A charger's box is lowered by hoist onto two horizontal rails on its post, 360 mm apart in height. Four of these lugs, two to a rail, hold it there.
- Datum: the box's flat back and the rail's top face.
- The rail is a channel 25 mm deep and 50 high, whose front edges touch the box's back. It has an M6 thread in its top, 12.5 mm behind the back, on the lug's centre line.
- From that line the post's side is 57 mm inboard and the rail's end 40 mm outboard.
- The lug must find the rail when the box arrives a few millimetres off.
- Worst load: 500 N pushed forward at the roof, with the box's weight, pulls each upper lug forward with about 370 N. It must hold before its screw is in.
- Outdoors, 8,000 a year.

The hook has to guide the box on, then hold it before any screw is fitted. I fold it from 3 mm S235, 50 mm wide. A 40 mm leg lies flat on the box's back for welding, the top rests on the rail, and the hook drops behind it with 1.2 mm of play.

Below the hook, a 14 mm flare at 30° opens the mouth to about 8 mm behind the rail, so the hoist need not place the box exactly.

The top is weakest at its screw hole, where 42 mm of width is left. If the hook alone takes the pull, at most 15.5 mm below the top's middle, the bending stress is 370 x 15.5 / (42 x 3² / 6) = 91 MPa, against a yield of 235. The leg is bent a little harder where it leaves the bend, 6 mm above the rail: it has its full 50 mm, but the lever is 20 mm, which gives 370 x 20 / (50 x 3² / 6) = 99 MPa. The welds down its sides must start right there, as the lever grows further up.

The 8 mm hole gives an M6 screw 1 mm each way. It starts only 2.5 mm from a bend and would distort in folding, so it is drilled afterwards. Until the screws are in, the box's weight tips it forward by the hook's 1.2 mm, which is 0.2 mm too far for the upper two, so the fitter presses the top of the box back against the rail while they go in.

The model, in build123d:

```python
"""Hanger lug. Hooks over a hanger rail."""

from math import cos, radians, sin
from build123d import *

HANGER_D = 25
LUG_T = 3
LUG_SCREW_Y = 12.5
LUG_HOLE = 8
LUG_PLAY, LUG_HOOK, LUG_FLARE, LUG_FLARE_ANGLE = 1.2, 14, 14, 30  # the flare leads the hook over the rail


def outline(corners):
    """A face through corners (x, y) or (x, y, radius)."""
    with BuildSketch() as sketch:
        Polygon(*[c[:2] for c in corners], align=None)
        for x, y, radius in (c for c in corners if len(c) == 3):
            fillet(sketch.vertices().sort_by_distance((x, y, 0))[0], radius)
    return sketch.sketch


def bent(line, t, r=None):
    """The section of a folded strip about its middle line; the inside radius is one thickness unless given."""
    r, points = r or t, [Vector(*p) for p in line]
    ways = [(b - a).normalized() for a, b in zip(points, points[1:])]
    edges = {1: [], -1: []}
    for point, come, go in zip(points, [ways[0], *ways], [*ways, ways[-1]]):
        mitre = Vector(-come.Y - go.Y, come.X + go.X) * (t / 2 / (1 + come.dot(go)))
        turn = come.cross(go).Z
        for hand, corners in edges.items():
            x, y, _ = point + mitre * hand
            corners.append((x, y, r if turn * hand > 0 else r + t) if abs(turn) > 1e-6 else (x, y))
    return outline(edges[-1] + edges[1][::-1])


def polar(r, angle, middle=(0, 0)):
    return (middle[0] + r * cos(radians(angle)), middle[1] + r * sin(radians(angle)))


drilled = True

mid, hook = LUG_T / 2, (HANGER_D + LUG_PLAY + LUG_T / 2, -LUG_HOOK)
with BuildPart() as lug:
    extrude(Plane.YZ * bent([(mid, 40), (mid, mid), (hook[0], mid), hook, polar(LUG_FLARE, LUG_FLARE_ANGLE - 90, hook)], LUG_T), 25, both=True)
    if drilled:
        with Locations((0, LUG_SCREW_Y)):
            Hole(LUG_HOLE / 2)

result = lug.part
```
